In a positioner's leg, a carriage moves sideways and a slide climbs its slope, which lifts the load. You are designing the slope itself; three per stage, 180 a year.

Origin: middle of the underside, x toward the high end.
- Underneath is a 13 x 19.5 mm plate with screw holes for M1.6 at (-1.7, ±7.5) and 2 mm dowels, 2 mm proud, at (3.5, ±7.5). Two M1.6 screw tips stand 0.4 mm out of it at (±5, 0).
- On the slope lies a steel rail, 20 x 7.8 x 4 mm, with 0.2 mm chamfers along its edges, rising 30 degrees toward +x. Its underside is centred on (0.44, 0, 5.9), with M1.6 screws 5 mm either side along the slope.
- The slide passes over the whole top, 0.5 mm above the rail's underside.

Worst load: 2.6 N downward, 1.5 N along x. The slope's angle and the rail's direction set the accuracy.

Stress is no concern at 2.6 N; the rail's direction is. I mill the wedge from 6061-T6 and cut the slope with the part tilted 30 degrees. The rail's seat is made in that same clamping: 0.2 mm deep and 7.9 mm wide, which leaves the rail 0.05 mm each side. This seat places the rail but does not set its direction: its walls reach no higher than the rail's chamfers, and even a square-edged rail could turn 0.1 mm over the 15 mm slope, or 0.4 degrees. So I leave the direction to a jig. Its two 2 mm pins hold the wedge by the dowel holes, where 0.02 mm of play over 15 mm leaves 0.08 degrees at most, and the rail's side is pressed against its straight edge while the rail's screws are tightened. The lips beside it stay 0.3 mm below the slide.

The footprint matches the plate, 13 x 19.5 mm, and the high end is 9.6 mm tall. The rail is longer than the slope and overhangs it by 2 mm below and 3 mm above, which needs no support at this load.

As the slide covers the top, the wedge is fastened from below: two blind M1.6 threads and two dowel holes 2.2 mm deep. Two shallow 1.8 mm holes clear the screw tips. The rail's threads run square to the slope, and a small groove vents the upper one.

The model, in CadQuery:

```python
"""Wedge."""

from math import cos, radians, sin, tan
import cadquery as cq

M16 = 1.6
PITCH = {M16: 0.35}
FREE = {M16: 1.8}
RUN_ON, DRILL_ANGLE, REAM_STOCK = 0.7, 140, 0.1  # the pilot goes on under a tap or reamer
DOWEL_D = 2
DOWEL_FREE = 2.02
DOWEL_DEEP = 2.2
LEAD_IN = 0.2
EDGE = 0.2
VENT_W, VENT_DEEP = 1.2, 0.4  # vent grooves run from the holes of a mating face to its edge
RAIL_W = 3.9
SHORT_RAIL = 20
SHORT_HOLES = (-5, 5)
WEDGE_L = 13
WEDGE_W = 19.5
WEDGE_H = 9.4
SLOPE = 30
WEDGE_SEAT = 0.2  # places the rail; a jig on the dowel holes sets its direction
WEDGE_RAIL_S = 7
WEDGE_SCREWS = [(-1.7, 7.5), (-1.7, -7.5)]
WEDGE_DOWELS = [(3.5, 7.5), (3.5, -7.5)]
TIP_ROOM = 1
COS = cos(radians(SLOPE))
SIN = sin(radians(SLOPE))
WEDGE_TOP = WEDGE_H + WEDGE_SEAT / COS
SLOPE_SEAT = (WEDGE_L / 2 - WEDGE_RAIL_S * COS, 0, WEDGE_H - WEDGE_RAIL_S * SIN)  # the middle of the inclined rail's seat
SEAT_PLAY = 0.05


def hole(d, depth, pilot=None):
    """A hole up from the origin with a lead-in; a blind one ends in its pilot drill's point."""
    r = d / 2
    outline = [(0, 0), (r + LEAD_IN, 0), (r, LEAD_IN), (r, depth)]
    if pilot:
        core, end = pilot / 2, depth + RUN_ON
        point = core / tan(radians(DRILL_ANGLE / 2))
        outline += [(core, depth), (core, end), (0, end + point)]
    else:
        outline += [(0, depth)]
    return cq.Workplane("XZ").polyline(outline).close().revolve(360, (0, 0), (0, 1)).val()


slope = cq.Plane(origin=SLOPE_SEAT, xDir=(COS, 0, SIN), normal=(-SIN, 0, COS))
into_slope = cq.Plane(origin=SLOPE_SEAT, xDir=(COS, 0, SIN), normal=(SIN, 0, -COS))

# A block with broken upright edges and a broken bottom rim, cut off along the slope
wedge = (
    cq.Workplane("XY")
    .box(WEDGE_L, WEDGE_W, WEDGE_TOP, centered=(True, True, False))
    .edges("|Z")
    .chamfer(1.5 * EDGE)
    .faces("<Z")
    .edges()
    .chamfer(EDGE)
    .cut(cq.Workplane(slope).workplane(offset=WEDGE_SEAT).rect(40, 40).extrude(20))
)

# Rail seat and vent groove
wedge = wedge.cut(
    cq.Workplane(slope).rect(SHORT_RAIL, 2 * (RAIL_W + SEAT_PLAY)).extrude(WEDGE_SEAT)
).cut(
    cq.Workplane(slope)
    .center((SHORT_HOLES[1] + SHORT_RAIL / 2) / 2, 0)
    .rect(SHORT_RAIL / 2 - SHORT_HOLES[1], VENT_W)
    .extrude(-VENT_DEEP)
)

# Holes
screw = hole(M16, 2.6, M16 - PITCH[M16])
dowel = hole(DOWEL_FREE, DOWEL_DEEP, DOWEL_D - REAM_STOCK)
rail_screw = hole(M16, 5)
rail_points = [(x, 0) for x in SHORT_HOLES]
wedge = (
    wedge.cut(cq.Workplane("XY").pushPoints(WEDGE_SCREWS).eachpoint(screw, True))
    # over the screw tips that stand out of the plate underneath
    .cut(cq.Workplane("XY").pushPoints(rail_points).circle(FREE[M16] / 2).extrude(TIP_ROOM))
    .cut(cq.Workplane("XY").pushPoints(WEDGE_DOWELS).eachpoint(dowel, True))
    .cut(cq.Workplane(into_slope).pushPoints(rail_points).eachpoint(rail_screw, True))
)

result = wedge
```
